Spinning at up to 12,000 rpm, this wheel breaks farm chemicals into fine drops under a spraying drone. It fits a 5 mm shaft with a flat 2 mm from its axis. The datum is the shaft's 8 mm shoulder; the shaft ends 12.3 mm below it and has an M3 thread in its end. A fixed feed tube ends 12 mm from the axis, about 2.5 mm below the shoulder, and pours liquid inward and down. A separate ring, 38 mm inside and 64 mm outside, is welded on top with its underside 10 mm below the shoulder, and liquid must run out evenly beneath it. The motor gives only 0.07 N m, so mass and radius both count. Two go on each aircraft, 40,000 a year.

Liquid that lands near the middle has to reach the edge at full rim speed and evenly shared. I mould a disc of 33 mm radius, whose rim runs at 41 m/s. A larger one would ask more of the motor, because torque for a given flow grows with the radius squared.

The floor is 2 mm thick and smooth where the liquid falls. From 19 mm outward, 18 ribs divide it into channels and carry the liquid round without slip. They stand 2.5 mm high, which puts their tops exactly where the cover ring is welded. Past the ribs the rim bevels down to 1 mm.

A slim hub reaches up to the shaft's shoulder and passes well inside the feed tube. Its D-shaped bore drives the disc, and one M3 screw from below clamps it to the shoulder. Glass-filled nylon is ample: at this speed the floor sees only about 2 MPa, at its centre hole. The tool parts at the flat underside.

The model, in build123d:

```python
"""Spray disc. Liquid falls on its middle and runs out along the channels between the ribs.

z points up along the shaft, whose 8 mm shoulder lies at z = -44.
"""

import math
from build123d import *

DRAFT = 1
SPRAY_R, SPRAY_HUB, SPRAY_LID, SPRAY_FLOOR = 33, -44, -54, -58.5
UP = (0, 0, 1)
CUT = Mode.SUBTRACT


def slope(angle):
    return math.tan(math.radians(angle))


def polar(r, angle, about=(0, 0)):
    return about[0] + r * math.cos(math.radians(angle)), about[1] + r * math.sin(math.radians(angle))


def ring_of(r, count=4, first=45, about=(0, 0)):
    return [polar(r, first + 360 * k / count, about) for k in range(count)]


def spot(place, *point):
    return (place * Pos(*point)).position


def way(place, direction):
    return spot(place, *direction) - place.position


def rounded_path(points, radii, closed=False):
    """Straights and arcs through corner points."""
    points, corners = [Vector(p) for p in points], []
    for k, (p, r) in enumerate(zip(points, radii)):
        if not r:
            corners.append([p])
            continue
        a, b = (points[k - 1] - p).normalized(), (points[(k + 1) % len(points)] - p).normalized()
        half = math.radians(a.get_angle(b)) / 2
        corners.append([p + a * (r / math.tan(half)), p + (a + b).normalized() * (r / math.sin(half) - r), p + b * (r / math.tan(half))])
    edges = []
    for here, there in zip(corners, corners[1:] + corners[:closed]):
        if len(here) == 3:
            edges.append(Edge.make_three_point_arc(*here))
        edges.append(Edge.make_line(here[-1], there[0]))
    return Wire(edges)


def outline(points, z=0, plane=Plane.XY):
    """A sketch through corners (x, y) or (x, y, radius)."""
    return Face(rounded_path([plane.from_local_coords((p[0], p[1], z)) for p in points], [p[2] if len(p) > 2 else 0 for p in points], True))


def oblong(w, h, r=0, at=(0, 0)):
    return [(at[0] + i * w / 2, at[1] + j * h / 2, r) for i, j in ((1, -1), (1, 1), (-1, 1), (-1, -1))]


def inset(points, by):
    """An anticlockwise outline moved inward, by one size or by one for each side."""
    by, moved = by if isinstance(by, list) else [by] * len(points), []
    for k, p in enumerate(points):
        here = Vector(*p[:2])
        a, b = (here - Vector(*points[k - 1][:2])).normalized(), (Vector(*points[(k + 1) % len(points)][:2]) - here).normalized()
        turn, mean = a.cross(b).Z, (by[k - 1] + by[k]) / 2
        to = here + (Vector(-a.Y - b.Y, a.X + b.X) * (mean / (1 + a.dot(b))) if abs(turn) < 0.7 else (b * by[k - 1] - a * by[k]) / turn)
        moved.append((to.X, to.Y, max(p[2] - math.copysign(mean, turn), 0.5) if len(p) > 2 and p[2] else 0))
    return moved


def lofted(rows, mode=Mode.ADD, plane=Plane.XY):
    """Flats and blends through rows (height, outline)."""
    return loft([outline(points, z, plane) for z, points in rows], ruled=True, mode=mode)


def drafted(points, z0, z1, angle=DRAFT, mode=Mode.ADD, plane=Plane.XY):
    """An extrusion that narrows from z0 to z1."""
    return lofted([(z0, points), (z1, inset(points, abs(z1 - z0) * slope(angle)))], mode, plane)


def ribs(lines, thick, z0, z1, angle=DRAFT):
    """Ribs of one length, each from a point to a point."""
    with BuildPart(mode=Mode.PRIVATE) as rib:
        drafted(oblong(math.dist(*lines[0]), thick), z0, z1, angle)
    add([Pos((a[0] + b[0]) / 2, (a[1] + b[1]) / 2) * Rot(0, 0, math.degrees(math.atan2(b[1] - a[1], b[0] - a[0]))) * rib.part for a, b in lines])


def spokes(r0, r1, count, first=0, sweep_back=0):
    return list(zip(ring_of(r0, count, first), ring_of(r1, count, first - sweep_back)))


def turned(profile, mode=Mode.ADD, at=Location(), arc=360):
    """A revolve of corners (radius, z) about the z axis of a place."""
    return revolve(at * outline(profile, plane=Plane.XZ), Axis(at.position, way(at, UP)), arc, mode=mode)


def posts(points, d, z0, z1, angle=0, mode=Mode.ADD, at=Location()):
    """Round bosses or holes, d across at z0 and narrowing toward z1."""
    with BuildPart(mode=Mode.PRIVATE) as post:
        turned([(0, z0), (d / 2, z0), (d / 2 - abs(z1 - z0) * slope(angle), z1), (0, z1)])
    add([at * Pos(*p) * post.part for p in points], mode=mode)


def disc(d, z0, z1, angle=0, mode=Mode.ADD, at=Location()):
    posts([(0, 0)], d, z0, z1, angle, mode, at)


def flatted(d, flat, z0, z1, mode=Mode.ADD, at=(0, 0), angle=0):
    """A round with one flat, that far from its axis on +x."""
    with BuildSketch(Plane((*at, z0))) as section:
        Circle(d / 2)
        with Locations((flat + d / 2, 0)):
            Rectangle(d, d, mode=CUT)
    return extrude(section.sketch, z1 - z0, taper=angle, mode=mode)


top = SPRAY_FLOOR + 2
with BuildPart() as wheel:
    turned([(0, SPRAY_FLOOR), (SPRAY_R, SPRAY_FLOOR), (SPRAY_R, top - 1), (SPRAY_R - 2, top), (4.8, top, 2), (4.5, SPRAY_HUB), (0, SPRAY_HUB)])
    ribs(spokes(19, SPRAY_R - 2.5, 18), 1.3, top - 0.5, SPRAY_LID)
    flatted(5.3, 2.15, SPRAY_HUB, top, CUT, angle=0.6)
    disc(3.3, SPRAY_FLOOR, top, mode=CUT)

result = wheel.part
```
